- Job: cover and seal the joint where a robot's upper arm tube enters a joint housing, with a smooth white transition between the two diameters.
- Datum: the mouth of the housing's socket; plus runs along the arm tube.
- Housing: a step 108 mm across from −13.5 to 0, with twelve flush screw heads in it. Behind the step the housing is 115 mm across.
- Sleeve on the tube: a cone from 96 mm at 0 to 88 mm at +8.
- Arm tube: 84 mm across beyond the sleeve.
- No mechanical load. Splashes and dust to IP54, and wiping with cleaners.
- A fitter must be able to bare the screws without taking the arm apart.
- 600 a year.

A cover that seals on two diameters, yet can be rolled back from the screws, has to stretch. Silicone does that, bears cleaners and can be coloured white. At 600 a year a simple mould is enough: the inside narrows all the way to the tip, so the ring pulls straight off its core.

Both seats are moulded 2.2% small: 105.6 mm for the 108 mm step, and 82.2 mm for the 84 mm tube. The ring therefore grips by itself. Its hem covers the full 13.5 mm of the step and all twelve screws; its lip holds 3 mm of bare tube.

Between the seats the inside follows the sleeve's cone with 0.5 to 1 mm of air, so only the two seats press. Outside, the ring is moulded straight at 112.7 mm for 8 mm, then curves down to 90 mm at the tip. Its length is 25 mm.

The 112.7 mm allows for the stretch: over the step the hem grows to 115 mm and lies flush with the housing. Moulded at the housing's own 115 mm, it would grow to about 117.3 mm and stand over 1 mm proud. The curve starts in line with the straight, since a start even 14° off it would show as a corner. The wall is at least 2.5 mm everywhere.

The model, in CadQuery:

```python
"""White ring."""

import cadquery as cq

SOCKET, SOCKET_DEPTH, BAND_D, BAND_W = 96, 16, 108, 13.5  # link joint under the band
STRETCH = 0.022  # silicone rings are made this much under their seats
TUBE_D = 84
SLEEVE_L = 24
RING_L, RING_STRAIGHT, RING_TIP = 25, 8, 90  # white rings
RING_D = 112.7  # as moulded; over the step it stretches to the housing's 115


def stretched_over(d):
    return round((1 - STRETCH) * d, 1)


hem, tip, sleeve = -BAND_W, RING_L - BAND_W, SLEEVE_L - SOCKET_DEPTH + 0.5
neck, seat = stretched_over(TUBE_D) / 2, stretched_over(BAND_D) / 2

ring = (
    cq.Workplane("XZ")
    .moveTo(RING_TIP / 2, tip)
    .lineTo(neck, tip)
    .lineTo(neck, sleeve)
    .lineTo(TUBE_D / 2 + 2.5, sleeve)
    .lineTo(SOCKET / 2 + 1, 0)
    .lineTo(seat, 0)
    .lineTo(seat, hem)
    .lineTo(RING_D / 2, hem)
    .lineTo(RING_D / 2, hem + RING_STRAIGHT)
    .tangentArcPoint((RING_TIP / 2, tip), relative=False)
    .close()
    .revolve(360, (0, 0, 0), (0, 1, 0))
)

result = ring
```
